- Closes the gear room of a small robot joint toward the motor, and stops three planet gears from drifting back.
- Datum: its front face, clamped against a gear ring 46.46 mm across with tooth roots at 41.55 mm.
- Planets: hardened steel, 17 mm across, 12.15 mm from the axis; their ends run 0.05 mm in front of it. Spur teeth, so there's hardly any thrust.
- Behind it: an aluminium wall with a 6 mm wide wire duct, open toward the plate from 12.3 mm radius outward.
- Housing: 46.5 mm bore with four keyways, 90° apart, 5.2 mm wide, reaching 27.4 mm radius. One holds the wires.
- A sun gear 9.3 mm across turns in the middle.
- The clamped stack varies by hundredths of a millimetre and must end up tight.
- 3,000 a year, greased.

Planet ends would wear an aluminium wall, and the wire duct leaves a gap in it. A flat plate of hardened spring steel gives them a hard face and covers the duct. It is laser-cut from strip and needs no forming.

The nominal thickness is 0.3 mm. Strip comes in close steps, so each joint gets the plate that takes up its own stack and leaves the clamp 0.04 mm to pull down. Four tabs, 4.8 mm wide, stop the plate from turning with the planets. They have 0.2 mm of play on each side because the plate carries next to no torque, and one of them closes the keyway where the wires rise. The outside is 46.2 mm, an easy drop into the bore. The 11 mm hole clears the sun by 0.85 mm all round.

The part in FreeCAD (millimetres):

```python
"""Thrust plate."""

from math import sqrt

import FreeCAD as App
import Part
from FreeCAD import Vector

LUG_ROOT_R = 1.1
THRUST_PLATE_D, THRUST_PLATE_BORE, THRUST_TAB_R = 46.2, 11, 2.4
THRUST_PLATE_T = 0.3
EAR_ANGLE = 57
EAR_R = 24.8

EAR_ANGLES = [EAR_ANGLE + 90 * k for k in range(4)]


def eared(d, angles, r, root_r, reach=EAR_R):
    """A circle with evenly spaced ears of corner radius r, at the given angles."""
    # Root fillet on the upper side of an ear that points along +x
    root_y = r + root_r
    root_x = sqrt((d / 2 + root_r) ** 2 - root_y ** 2)
    centre = Vector(root_x, root_y, 0)
    inward = centre * (-1 / centre.Length)
    on_disc = centre + inward * root_r
    on_ear = Vector(root_x, r, 0)
    middle = centre + (inward + Vector(0, -1, 0)).normalize() * root_r
    ear_end = Vector(reach, r, 0)
    tip = Vector(reach + r, 0, 0)

    def turned(p, angle):
        return App.Rotation(Vector(0, 0, 1), angle).multVec(p)

    def lower(p):
        return Vector(p.x, -p.y, 0)

    step = 360 / len(angles)
    edges = []
    for angle in angles:
        p = [turned(v, angle) for v in (
            lower(on_disc), lower(middle), lower(on_ear),
            lower(ear_end), tip, ear_end,
            on_ear, middle, on_disc)]
        disc_middle = turned(Vector(d / 2, 0, 0), angle + step / 2)
        next_ear = turned(lower(on_disc), angle + step)
        edges += [
            Part.Arc(p[0], p[1], p[2]).toShape(),
            Part.LineSegment(p[2], p[3]).toShape(),
            Part.Arc(p[3], p[4], p[5]).toShape(),
            Part.LineSegment(p[5], p[6]).toShape(),
            Part.Arc(p[6], p[7], p[8]).toShape(),
            Part.Arc(p[8], disc_middle, next_ear).toShape(),
        ]
    return Part.Face(Part.Wire(edges))


def thrust_plate_outline():
    return eared(THRUST_PLATE_D, EAR_ANGLES, THRUST_TAB_R, LUG_ROOT_R)


plate = thrust_plate_outline().extrude(Vector(0, 0, THRUST_PLATE_T))
plate = plate.cut(Part.makeCylinder(THRUST_PLATE_BORE / 2, THRUST_PLATE_T))

result = plate
Part.show(result)
```
